Under each of a demolition machine's four stabiliser legs a bought rubber pad, 286 mm long, 326 mm wide and 100 mm high, stands on the floor, and this part spreads the leg's load of up to 30 kN onto it. The leg ends in two upright 12 mm side plates with outer faces 128 mm apart; measured from the pad's centre, their lower edges are level from 102 mm in front to 120 mm behind, then turn upward at 53° round a 25 mm radius for about 60 mm. The pad is held from below by four M12 × 35 bolts at 45 mm fore and aft and 112 mm to each side, their heads sunk in 32 mm wide recesses with 23 mm of pad left above them, it must be replaceable on site in wet rubble, and 160 of these parts are needed a year.

The part is one piece of 12 mm S355, laser-cut and bent once.

It is 320 mm wide, nearly the pad's width, so it stands out 96 mm beyond the leg's side plates. With 30 kN spread evenly, that overhang bends at about 432 N·m over 260 mm of length, or 69 MPa. The thickness is therefore ample, and it also gives the M12 bolts a full diameter of thread. The holes are tapped in the plate itself, so a pad can be changed from below with one socket wrench and no nuts.

The heel turns up at 53° with an inside radius of 25 mm, to match the leg's edge. The welds to the side plates run on up that slope instead of ending at the corner.

The front corners are rounded to 90 mm like the pad, and the heel's to 45 mm.

The part in CadQuery (millimetres):

```python
"""Foot plate. Turned up at the heel.
The origin is the leg's hinge, 333 above the floor; X runs out toward the toe, Y up and Z across. The pad's centre lies at X = 570, its top at Y = -233."""

import math
import cadquery as cq

LEG_HINGE = (322, 333)
FOOT_X = 570
FOOT_L = 280
FOOT_W = 320
FOOT_R = 90
FOOT_T = 12
PAD_H = 100
HEEL_L = 60
SOLE_Y = FOOT_T + PAD_H - LEG_HINGE[1]
HEEL_X = 450
ANKLE = (412, -170)
PAD_SCREWS = [(x, y) for x in (-45, 45) for y in (-112, 112)]
PLATE_R = 25


def polar(radius, angle, about=(0, 0)):
    return about[0] + radius * math.cos(math.radians(angle)), about[1] + radius * math.sin(math.radians(angle))


def heading(a, b):
    return math.degrees(math.atan2(b[1] - a[1], b[0] - a[0]))


def up_heel(distance):
    """A point on the slope from heel to ankle."""
    return polar(distance, heading((HEEL_X, SOLE_Y), ANKLE), (HEEL_X, SOLE_Y))


slope = heading((HEEL_X, SOLE_Y), ANKLE)
toe_x = FOOT_X + FOOT_L / 2
bottom_y = SOLE_Y - FOOT_T
inner_bend = (HEEL_X, SOLE_Y)
outer_bend = (HEEL_X - FOOT_T * math.tan(math.radians(180 - slope) / 2), bottom_y)
heel_end = up_heel(HEEL_L)
across_heel = cq.Vector(*polar(1, slope + 90), 0)

part = (
    cq.Workplane("XY")
    .workplane(offset=-FOOT_W / 2)
    .polyline([
        (toe_x, SOLE_Y),
        inner_bend,
        heel_end,
        polar(FOOT_T, slope + 90, heel_end),
        outer_bend,
        (toe_x, bottom_y),
    ])
    .close()
    .extrude(FOOT_W)
)

# The bend
part = part.edges(cq.selectors.NearestToPointSelector((*inner_bend, 0))).fillet(PLATE_R)
part = part.edges(cq.selectors.NearestToPointSelector((*outer_bend, 0))).fillet(PLATE_R + FOOT_T)

# The corners at toe and heel
part = part.edges("|Y").fillet(FOOT_R)
part = part.edges(cq.selectors.ParallelDirSelector(across_heel)).fillet(45)

# Screw holes for the pad, drilled from below
part = (
    part.copyWorkplane(cq.Workplane("XZ", origin=(FOOT_X, bottom_y, 0)))
    .pushPoints(PAD_SCREWS)
    .hole(12)
)

result = part
```
